Two pins line up the halves of a robot tool changer. A round one at y +25 fixes position; this one, at y -25, only has to stop rotation about the flange axis. Datum: flange axis, coupling face z = 0, arm side up.

It is held in an aluminium body, in a 7 H7 hole 7.8 deep. An M4 screw from behind reaches down to z 3.7. It enters a hardened bush whose 5.00 mm bore runs from z -0.9 to -6.6, under a mouth 6.6 across; below that a 4 mm hole goes on to z -9.

The spacing of pins and bushes may differ by 0.04 mm. Play across x should be 0.02 mm. Twist loads it with 400 N along x at z -1.8. It enters and leaves a million times, and we need 300 a year.

Repeated entry under side load wants a hard, ground surface, so the pin is turned from 420, its four flats are milled, and then the nose is hardened and the land and seat ground.

The flats leave two lands 1 mm wide on a 4.98 mm circle, facing ±x. They keep the 0.02 mm of play that stops rotation. Along y the pin has √(2.5² - 2.439²) - 0.5 = about 0.05 mm of freedom, enough for the spacing error.

The full-size land ends at z -2.8. From there the nose tapers to 2.1 mm at z -8.5, which finds the bush's mouth even when 2 mm off.

The seat is 7.025 across for a press fit, with a 0.6 lead and an M4 thread so that it cannot creep out. Under 400 N at a 2 mm lever the relieved section bends to about 110 MPa.

CAD program (FreeCAD, mm):

```python
"""Diamond pin. The press tool holds it by its flats, square to the line between the pins

The origin is on the pin's own axis, at x 0, y -25 from the flange axis; z is zero at the coupling face, arm side up.
"""

import FreeCAD as App
import Part
from FreeCAD import Vector
from math import radians, tan

PITCH = {2: 0.4, 2.5: 0.45, 3: 0.5, 4: 0.7, 5: 0.8}  # ISO 261 coarse threads
DRILL_POINT = 140
GUIDE_D, GUIDE_PLAY, GUIDE_L, GUIDE_LAND, GUIDE_TIP = 5, 0.02, 8.5, 2.8, 2.1
DIAMOND_LAND, DIAMOND_W = 1, 4.4  # the second pin is relieved, and takes 0.05 of error in the pins' spacing
GUIDE_SEAT, GUIDE_SEAT_L, GUIDE_PRESS, GUIDE_THREAD, GUIDE_LEAD, GUIDE_SUNK = 7, 7.8, 0.025, 5.2, 0.6, 0.2


def core_depth(m, thread):
    """How deep the core of a blind thread is drilled."""
    return thread + 1.6 * PITCH[m]


def tap_hole(m, thread, mouth=0.2):
    """The cutter for a blind tapped hole, down from the origin."""
    r, core, depth = m / 2, (m - PITCH[m]) / 2, core_depth(m, thread)
    point = core / tan(radians(DRILL_POINT / 2))
    return Part.makeCone(r, r + mouth, mouth, Vector(0, 0, -mouth)).multiFuse([
        Part.makeCylinder(r, thread - mouth, Vector(0, 0, -thread)),
        Part.makeCylinder(core, depth - thread, Vector(0, 0, -depth)),
        Part.makeCone(0, core, point, Vector(0, 0, -depth - point)),
    ])


def make_guide_pin():
    r, seat = (GUIDE_D - GUIDE_PLAY) / 2, (GUIDE_SEAT + GUIDE_PRESS) / 2
    pin = Part.makeCone(GUIDE_TIP / 2, r, GUIDE_L - GUIDE_LAND, Vector(0, 0, -GUIDE_L)).multiFuse([
        Part.makeCylinder(r, GUIDE_LAND + GUIDE_SUNK, Vector(0, 0, -GUIDE_LAND)),
        Part.makeCylinder(seat, GUIDE_SEAT_L - GUIDE_LEAD - GUIDE_SUNK, Vector(0, 0, GUIDE_SUNK)),
        Part.makeCone(seat, seat - GUIDE_LEAD, GUIDE_LEAD, Vector(0, 0, GUIDE_SEAT_L - GUIDE_LEAD)),
    ])
    hole = tap_hole(4, GUIDE_THREAD).translated(Vector(0, 0, GUIDE_SEAT_L))
    return pin.cut(hole).removeSplitter()


def diamond():
    """Four flats that leave two lands across the line between the pins."""
    land = ((GUIDE_D - GUIDE_PLAY) ** 2 - DIAMOND_LAND ** 2) ** 0.5 / 2
    x, y = land * DIAMOND_W / (DIAMOND_W - DIAMOND_LAND), DIAMOND_W / 2
    corners = [Vector(x, 0, 0), Vector(0, y, 0), Vector(-x, 0, 0), Vector(0, -y, 0)]
    return Part.Face(Part.makePolygon(corners + corners[:1]))


# turned so that the seams of the round faces stay clear of the lands
pin = make_guide_pin().rotated(Vector(0, 0, 0), Vector(0, 0, 1), 45)

length = GUIDE_SUNK + GUIDE_L
core = diamond().translated(Vector(0, 0, -GUIDE_L)).extrude(Vector(0, 0, length))
relief = Part.makeCylinder(GUIDE_SEAT, length, Vector(0, 0, -GUIDE_L)).cut(core)

result = pin.cut(relief).removeSplitter()
Part.show(result)
```
